This is the front half of the cover round a robot hand's palm. x points to the thumb, y to the back, z from the wrist's mounting face (mm).
- Meets the back cover on a plane through y = 8.5 at z = 26, leaning back 6°. Outline there: x = ±20 at z = 24, −37 to 38 at 55, ±42 at 100. The cover ends just above the wrist's neck, whose top is at z = 26.
- Fixed to a metal frame with M2 threads at (x, z) = (−19.5, 80.5), (−23, 52.6), (−3, 32), face at y = 4.3, and (21, 91), face at y = 2.6.
- A bonded rubber pad, 0.8 thick, covers the palm to 9.5 from the joint plane and hides all fixings in this part.
- The back cover's screws are driven through this part at (−19, 73), (−17.8, 33) and (5.5, 32), and through the thumb's window at (20.6, 76).
- The thumb passes out at x above 10.3, z = 31 to 85.5; the cover lifts off over it. A rubber bellows round the thumb covers the window. It is bonded to a flat on the pad through (x, y, z) = (23.1, −11.2, 58.1), which faces 57° from x toward the front and 3° down.
- Four fingers close by 80° about axes at z = 115 to 119.5.
- Oily hands, knocks; 2,000 a year.

A doubly curved skin with bosses, 2,000 times a year, is a job for injection moulding. PC-ABS takes the knocks, and paint protects it.

The pad needs a bed, so I sink the palm area by 0.8 mm. The wall is 1.3 mm under the pad and 2.1 mm beside it, which keeps the inside smooth for the core. Toward the knuckles it thins to 1.1 mm.

Four hollow bosses, 6.4 mm across at the frame and wider toward the skin for draft, stand on the frame's faces. Each screw sits at the bottom of a well and clamps 2 mm of plastic, so a short M2 screw does. Tapered holes, about 5 mm across, let three of the back cover's screws and their driver through. The pad covers them all. The fourth goes in through the thumb's window, and the bellows covers it.

The thumb's window reaches round the side, so that the shell can come off over the thumb. Under each finger the edge stays 5 mm or more below the knuckle axis, out of the closing finger's way.

The part in CadQuery (millimetres):

```python
"""Palm shell."""

import math
import cadquery as cq

M2_CLEAR = 2.4
PALM_Z = 26
PALM_ROWS = [  # height, sides, four depths across the palm, squareness, valley
    (24, -20, 20.2, -21.2, -21.2, -21.2, -21.2, 2.3, 0),
    (32, -25.8, 26.3, -21.5, -21.5, -21.5, -21.5, 2.3, 0),
    (42, -32.2, 33.4, -20.5, -20.5, -21.5, -22, 2.5, 0),
    (55, -36.7, 38.4, -17, -17.5, -21, -22, 2.8, 0),
    (70, -39.2, 41.2, -11, -11, -16, -18, 3.2, 0),
    (82, -40.6, 42.1, -4.5, -4.5, -8, -11, 3.8, 0),
    (92, -41.5, 42.4, -2, -0.7, -2, -5, 4.6, 0),
    (100, -42, 42.4, -1.7, 1.1, -0.7, -3, 5.4, 1),
    (107, -42.2, 42.3, -0.8, 2.5, -0.6, -1.7, 5.8, 3.4),
    (114, -42.4, 42.2, 3, 5.5, 3, 2, 5.8, 5.5),
    (122, -42.6, 42.2, 7, 8.5, 7, 5, 5.8, 5.5),
]
SEAM_Y, SEAM_LEAN = 8.5, 6  # the shells part on a plane through this y at the wrist, leaning back
WEB_X, WEB_Z, WEB_GAP, VALLEY_W = (-21.6, 0.3, 21.6), 107, 2.2, 4.5
SHELL_WALL, RIM_WALL, PAD_T = 1.3, 1.1, 0.8
PALM_RIM = [(-20, -16.5), (-11.2, -11.2), (-6, -5.8, 6), (-3, -5.3, 6), (20, -5)]  # the palm shell's edge, clear of the closed finger's cheeks
PAD_INSET, PAD_CORNER = 9.5, 4  # from the seam
PAD_TOP = [(-48, 90.8), (-36, 91.1), (-25, 91), (-11, 92.2), (4, 95.3), (19, 97.2), (31, 97.1), (39, 95.7), (48, 93)]
THUMB_WINDOW = [(10.3, 31, 7), (50, 31), (50, 85.5), (21, 85.5, 10), (10.3, 63, 25)]  # in the palm shell, under the pad
PALM_BOSSES, PALM_GRIP = [(-19.5, 80.5), (21, 91), (-23, 52.6), (-3, 32)], 2
BACK_BOSSES = [(-19, 73), (20.6, 76), (-17.8, 33), (5.5, 32)]
FRAME_Y = 4.3
BRACE_Y = 2.6  # the frame's front where it is braced, below the two outer fingers
FINGERS = {"little": (-33, 13.3, 115.3, -4.5), "ring": (-10.6, 16.3, 119, -3), "middle": (11, 13.7, 119.5, 0), "index": (32.4, 12.3, 116.7, 3)}  # knuckle, fan
FOOT_Z = (-30.4, -22.2)
FOLD = (23.1, -11.2, 58.1, -57, -3, -10)  # the bellows' first ring: place and turns


def along(rows, s):
    """The row at s, on curves through the rows that never overshoot them."""
    keys = [r[0] for r in rows]
    rates = [[(v - u) / (b[0] - a[0]) for u, v in zip(a, b)] for a, b in zip(rows, rows[1:])]
    slopes = [rates[0], *([2 * p * q / (p + q) if p * q > 0 else 0 for p, q in zip(a, b)] for a, b in zip(rates, rates[1:])), rates[-1]]
    k = min(max(sum(key <= s for key in keys) - 1, 0), len(rows) - 2)
    h = keys[k + 1] - keys[k]
    t = (s - keys[k]) / h
    return [(1 + 2 * t) * (1 - t) ** 2 * a + t * (1 - t) ** 2 * h * p + t * t * (3 - 2 * t) * b + t * t * (t - 1) * h * q for a, b, p, q in zip(rows[k], rows[k + 1], slopes[k], slopes[k + 1])]


def half_oval(half, high, n, count):
    """Evenly spaced points on half a superellipse, as fractions of its half width and height."""
    turns = [k * math.pi / 600 for k in range(601)]
    fine = [(math.copysign(abs(math.cos(t)) ** (2 / n), math.cos(t)), math.sin(t) ** (2 / n) if 0 < k < 600 else 0) for k, t in enumerate(turns)]
    run = [0]
    for a, b in zip(fine, fine[1:]):
        run.append(run[-1] + math.hypot((b[0] - a[0]) * half, (b[1] - a[1]) * high))
    points, i = [fine[0]], 0
    for k in range(1, count):
        s = run[-1] * k / count
        while run[i + 1] <= s:
            i += 1
        t = (s - run[i]) / (run[i + 1] - run[i])
        points.append(tuple(a + (b - a) * t for a, b in zip(fine[i], fine[i + 1])))
    return [*points, fine[-1]]


def outline(work, *corners):
    """A closed wire on a workplane, through corners (u, v) or (u, v, radius)."""
    for k, c in enumerate(corners):
        at, before, after = (cq.Vector(*p[:2]) for p in (c, corners[k - 1], corners[(k + 1) % len(corners)]))
        a, b = (before - at).normalized(), (after - at).normalized()
        half = a.getAngle(b) / 2
        r = c[2] if len(c) > 2 else 0
        start, end = at + a * (r / math.tan(half)), at + b * (r / math.tan(half))
        work = work.lineTo(start.x, start.y) if k else work.moveTo(start.x, start.y)
        if r:
            middle = at + (a + b).normalized() * (r / math.sin(half) - r)
            work = work.threePointArc((middle.x, middle.y), (end.x, end.y))
    return work.close()


def across(corners, half):
    """A side view (y, z), drawn out along x to both sides."""
    return outline(cq.Workplane("YZ", origin=(-half, 0, 0)), *corners).extrude(2 * half)


def rod(d, start, way, length):
    return cq.Solid.makeCylinder(d / 2, length, cq.Vector(*start), cq.Vector(*way))


def cone(d0, d1, start, way, length):
    return cq.Solid.makeCone(d0 / 2, d1 / 2, length, cq.Vector(*start), cq.Vector(*way))


def block(x0, x1, y0, y1, z0, z1):
    return cq.Solid.makeBox(x1 - x0, y1 - y0, z1 - z0, cq.Vector(x0, y0, z0))


def knuckle(name):
    x, y, z, fan = FINGERS[name]
    return cq.Location((x, y, z), (0, 1, 0), fan)


def seam_y(z):
    return SEAM_Y + (z - PALM_Z) * math.tan(math.radians(SEAM_LEAN))


def ring_place(ring):
    """A bellows ring's frame: x along the thumb, z up."""
    turn, tilt, roll = ring[3:6]
    return cq.Location(ring[:3], (0, 0, 1), turn) * cq.Location((0, 0, 0), (0, 1, 0), -tilt) * cq.Location((0, 0, 0), (1, 0, 0), roll)


def palm_line(z):
    """Points across the palm at height z, from seam to seam."""
    row = along(PALM_ROWS, z)
    heights, n, valley = row[3:7], row[7], row[8]
    centre, half, y0 = (row[1] + row[2]) / 2, (row[2] - row[1]) / 2, seam_y(z)
    stations = [(-1.3, heights[0]), *zip((-0.78, -0.26, 0.26, 0.78), heights), (1.3, heights[3])]
    points = []
    for u, v in half_oval(half, abs(heights[1] - y0), n, 44):
        x = centre + (half - 0.5 * v) * u
        high = abs(along(stations, u)[1] - y0) - valley * sum(math.exp(-(((x - web) / VALLEY_W) ** 2)) for web in WEB_X)
        points.append(cq.Vector(x, y0 - high * v, z))
    return points


def shell_wall(z):
    wall = SHELL_WALL + PAD_T
    return along([(0, wall), (95, wall), (103, RIM_WALL), (130, RIM_WALL)], z)[1]


def palm_half(depth=0):
    """The palm's half of the skin, running a little past the seam; with depth, what lies that far under it (None: inside the shell)."""
    wires = []
    for k in range(29):
        z = PALM_ROWS[0][0] + (PALM_ROWS[-1][0] - PALM_ROWS[0][0]) * k / 28
        points, higher = palm_line(z), palm_line(z + 0.2)
        under = shell_wall(z) if depth is None else depth
        line = []
        for i, p in enumerate(points):
            way = (points[min(i + 1, len(points) - 1)] - points[max(i - 1, 0)]).normalized()
            inward = cq.Vector(way.y, -way.x, 0)
            line.append(p + inward * (under * math.hypot(1, (higher[i] - p).dot(inward) / 0.2)))
        line = [line[0] + cq.Vector(0.05, 2.4, 0), *line, line[-1] + cq.Vector(-0.05, 2.4, 0)]
        skin = cq.Edge.makeSpline(line, parameters=list(range(len(line))))
        wires.append(cq.Wire.assembleEdges([skin, cq.Edge.makeLine(line[-1], line[0])]))
    return cq.Workplane(obj=cq.Solid.makeLoft(wires))


def frame_front(x, z):
    """The frame's front at a point of the front view; it stands further forward below the two outer fingers."""
    low, high = FOOT_Z
    for name, a, b in (("little", -2.5, 14), ("index", -14, 8)):
        u, _, w = (knuckle(name).inverse * cq.Location((x, 0, z))).toTuple()[0]
        if a < u < b and low - 1 < w < high + 5:
            return BRACE_Y
    return FRAME_Y


def web(x, grown=0):
    """The notch between two fingers, with its draft; grown, the wall round it."""

    def notch(y, w):
        low, r = WEB_Z + WEB_GAP / 2 - w, 0.95 * w
        return outline(cq.Workplane("XZ", origin=(0, y, 0)), (x - w, low, r), (x + w, low, r), (x + w, 135, r), (x - w, 135, r)).val()

    y, half = seam_y(WEB_Z), WEB_GAP / 2 + grown
    return cq.Solid.makeLoft([notch(y + 4, half - 0.06), notch(y - 20, half + 0.3)], True)


def facet(depth=0):
    """All that lies beyond the flat on which the bellows stands."""
    return block(-depth, 40, -60, 60, -60, 60).moved(ring_place(FOLD))


def beyond_seam(inset=0):
    return block(-70, 70, 0, 70, -60, 160).moved(cq.Location((0, SEAM_Y - inset, PALM_Z), (1, 0, 0), -SEAM_LEAN))


def shell_ends():
    """The palm shell's edge stays low behind the knuckles, so that it lifts off forward."""
    foot = [(SEAM_Y + 35, 0), (SEAM_Y - 35, 0), (SEAM_Y - 35, PALM_Z + 0.02), (SEAM_Y + 35, PALM_Z + 0.72)]
    foot = [foot[1], foot[0], (SEAM_Y - 35, PALM_Z + 0.02), (SEAM_Y + 35, PALM_Z + 0.72)] if False else foot
    rim = across([*PALM_RIM, (20, 20), (-20, 20)], 11.1).val()
    return [across(foot, 60), *(rim.moved(knuckle(name)) for name in FINGERS)]


def thumb_window():
    edge = outline(cq.Workplane("XZ"), *THUMB_WINDOW).val()
    outer = edge.offset2D(1.4, "intersection")[0].translate(cq.Vector(0, -30, 0))
    inner = edge.offset2D(-0.3, "intersection")[0].translate(cq.Vector(0, 10, 0))
    return cq.Workplane(obj=cq.Solid.makeLoft([outer, inner], True)).cut(beyond_seam(PAD_INSET + 2.5))


def pad_zone():
    return (
        cq.Workplane("XZ", origin=(0, -40, 0))
        .spline(PAD_TOP)
        .lineTo(PAD_TOP[-1][0], 10)
        .lineTo(PAD_TOP[0][0], 10)
        .close()
        .extrude(-60)
        .cut(beyond_seam(PAD_INSET))
        .edges("not %LINE")
        .edges(">Y")
        .fillet(PAD_CORNER)
    )


def under_pad():
    return palm_half(PAD_T).cut(facet(PAD_T))


def shell_outside():
    """A shell before it is hollowed."""
    shell = palm_half().cut(beyond_seam()).cut(facet()).cut(thumb_window()).cut(pad_zone().cut(under_pad()))
    for cut in (*shell_ends(), *(web(x) for x in WEB_X)):
        shell = shell.cut(cut)
    return shell


def shell_room():
    """What a shell's core takes out of it; the screw bosses stay."""
    room = palm_half(None)
    for x in WEB_X:
        room = room.cut(web(x, RIM_WALL))
    room = room.cut(facet(SHELL_WALL + PAD_T)).cut(thumb_window())
    for x, z in PALM_BOSSES:
        room = room.cut(cone(6.4, 7.5, (x, frame_front(x, z), z), (0, -1, 0), 30))
    return room


def make_palm_shell():
    shell = shell_outside().cut(shell_room())
    for x, z in PALM_BOSSES:
        y = frame_front(x, z)
        shell = shell.cut(cone(4.2, 5.2, (x, y - PALM_GRIP, z), (0, -1, 0), 30))
        shell = shell.cut(rod(M2_CLEAR, (x, y, z), (0, -1, 0), 3))
    for x, z in BACK_BOSSES:
        shell = shell.cut(cone(4.6, 5.4, (x, 0, z), (0, -1, 0), 30))  # for the back shell's screws and their driver
    return shell


result = make_palm_shell()
```
